Please design the upright that joins the control panel to the right wall of a water bath's sheet-metal case. Datum: the panel's right edge, the case's front face and its lower edge; x right, y back, z up, in mm.

- The wall's front flange covers x 2.5 to 28 and y 0 to 1, over nearly the full height.
- The panel's side flange lies against the plane x = 0. It is held by two 3.2 mm rivets at y 35, z 26 and 84.
- The tank's rim covers the top at z 288. Its front wall is at y 22.5 and the underside of its floor at z 103.
- The bottom cover has a lip at y 30, which rises to z 10.

A hand pushing on a knob puts up to 60 N backward on the post. The place is damp. Quantity: 1,000 a year.

An angle does the job: one leg to weld to the wall, one to rivet to the panel. It is 1 mm 304, laser cut with a single bend, so the outline can change with height at no extra cost.

The front leg is 22 mm wide and lies directly behind the wall's flange for spot welding. The other leg runs back along the panel. Over most of the height it ends at y 18, 4.5 mm before the tank's wall. Below z 95.5, under the tank, it widens to y 29, 1 mm short of the cover's lip.

The rivets sit further back still, so an ear reaches to y 41 between z 12 and 92. That clears the lip by 2 mm and the tank's floor by 11. The two rivets take the 60 N in shear, in 3.3 mm holes.

CAD program (FreeCAD, mm):

```python
"""Right post."""

import FreeCAD as App
import Part
from FreeCAD import Vector

T, BEND_R = 1, 1.5
RIVET_HOLE = 3.3
DEPTH = 295
HEIGHT = 313
BASE = 24
SKIRT_PLAY = 0.5
BODY_Y = DEPTH / 2 - T - SKIRT_PLAY
BODY_H = HEIGHT - T - BASE
FLANGE, LAP = 18, 22
STRIP_H = 95.5
EAR_L, EAR_H = 12, 80  # of panel and posts, between the cover's lip and the tank
PANEL_RIVETS = [(35, 26), (35, 84)]  # (behind the front, up): in the ears, at least 24 clear of the panel's recessed face and bottom flange for the riveter
COVER_Y = 116
COVER_LIP = 12
SILL = BODY_Y - COVER_Y - T


def upright_edges(shape, x, y):
    return [
        e
        for e in shape.Edges
        if all(abs(v.X - x) < 1e-6 and abs(v.Y - y) < 1e-6 for v in e.Vertexes)
    ]


# Folded in one with the wall, the post would overhang the tool that presses the wall's louvres, so it is a separate angle lapped behind the wall's front flange
points = [(0, T), (LAP, T), (LAP, 2 * T), (T, 2 * T), (T, FLANGE), (0, FLANGE), (0, T)]
profile = Part.makePolygon([Vector(x, y, 0) for x, y in points])
part = Part.Face(profile).extrude(Vector(0, 0, BODY_H))
part = part.makeFillet(BEND_R, upright_edges(part, T, 2 * T))
part = part.makeFillet(BEND_R + T, upright_edges(part, 0, T))

strip = Part.makeBox(T, SILL - FLANGE, STRIP_H, Vector(0, FLANGE, 0))
ear = Part.makeBox(T, EAR_L, EAR_H, Vector(0, SILL, COVER_LIP))
rivets = [
    Part.makeCylinder(RIVET_HOLE / 2, T, Vector(0, y, z), Vector(1, 0, 0))
    for y, z in PANEL_RIVETS
]

result = part.multiFuse([strip, ear]).cut(rivets).removeSplitter()
Part.show(result)
```
